Design the moving platform of a lift that lowers a 2.5 kg camera turret out of an aircraft's belly; 40 a year. From the turret's upright axis, sideways and aft, four ball bushes of 19 mm run on rods at (±72, ±85), and a screw nut with a 10.2 mm body and two M3 screws, 8 mm before and behind it, drives at (0, −128), where a proximity switch also looks at metal 27 mm to one side. The turret's 64 mm housing passes through the middle and sways 2 mm any way on four rubber mounts, whose M4 studs, 10 mm long, stand at 45 degrees on a 114 mm circle; four M4 snubber screws stand likewise on an 84 mm circle. A launch at 10 g adds 245 N.

Everything fixed to this platform is square to one plane, so a flat plate will do. It is laser-cut from 10 mm aluminium 6061-T6, and the bushes' seats are then reamed in one jig, because four bushes on four rods bind if their spacing is off.

The thickness gives each M4 stud its full 10 mm of thread and each bush 10 mm of seat, where it is held by retaining compound.

The centre hole is 68 mm: the housing's 64 mm plus 2 mm of sway all round. Between it and the snubbers' threads 6 mm of metal remain.

Four windows take out weight between the centre and the edges, and leave arms that run to each corner. In front the plate narrows to a nose for the nut, left solid beside it so that the switch sees metal.

The part in build123d (millimetres):

```python
"""Carriage."""

import math
from build123d import *

LEFT, RIGHT = 1, -1
SIDES = (LEFT, RIGHT)
PAN_D = 64
PAN_PCD = 84
ISOLATOR_PCD = 114
ISOLATOR_SWAY = 2
CARRIAGE_T = 10
GUIDE_AT = (72, 85)
BUSH = (19, 29)
SCREW_Y = -128
CLEAR = {3: 3.4, 4: 4.5, 5: 5.5, 6: 6.6, 8: 9}


def sin(degrees):
    return math.sin(math.radians(degrees))


def cos(degrees):
    return math.cos(math.radians(degrees))


GUIDES = [(s * GUIDE_AT[0], t * GUIDE_AT[1]) for s in SIDES for t in SIDES]


def polar(d, count, start=0):
    return [(d / 2 * cos(start + 360 * k / count), d / 2 * sin(start + 360 * k / count)) for k in range(count)]


def rounded(points, radius):
    """A face through corners, all rounded."""
    face = Face(Wire.make_polygon([(*p, 0) for p in points]))
    return face.fillet_2d(radius, face.vertices()) if radius else face


def plate(shape, thickness, cuts=(), holes=(), lift=0):
    """A flat piece about z = lift: its outline, less windows, less holes (x, y, d)."""
    with BuildPart() as part:
        with BuildSketch(Plane.XY.offset(lift)):
            add(shape)
            for cut in cuts:
                add(cut, mode=Mode.SUBTRACT)
            for x, y, d in holes:
                with Locations((x, y)):
                    Circle(d / 2, mode=Mode.SUBTRACT)
        extrude(amount=thickness / 2, both=True)
    return part.part


def lift_outline(front):
    x, y = (v + 16 for v in GUIDE_AT)
    return rounded([(x, y), (-x, y), (-x, -y), (-40, front), (40, front), (x, -y)], 14)


HOUSING_SCREWS, ISOLATORS = polar(PAN_PCD, 4, 45), polar(ISOLATOR_PCD, 4, 45)
LEAD_NUT_SCREWS = [(0, SCREW_Y + s * 8) for s in SIDES]

windows = [rounded([(s * 46, 22), (s * 46, -22), (s * 78, -68), (s * 78, 68)][::s], 5) for s in SIDES] + [rounded([(20, 47), (58, 91), (-58, 91), (-20, 47)], 5), rounded([(-20, -47), (-52, -88), (-28, -106), (28, -106), (52, -88), (20, -47)], 5)]
holes = [(x, y, d) for points, d in ((GUIDES, BUSH[0]), (HOUSING_SCREWS + ISOLATORS, 4), (LEAD_NUT_SCREWS, CLEAR[3])) for x, y in points]

result = plate(lift_outline(SCREW_Y - 16), CARRIAGE_T, windows, [(0, 0, PAN_D + 2 * ISOLATOR_SWAY), (0, SCREW_Y, 10.5), *holes])
```
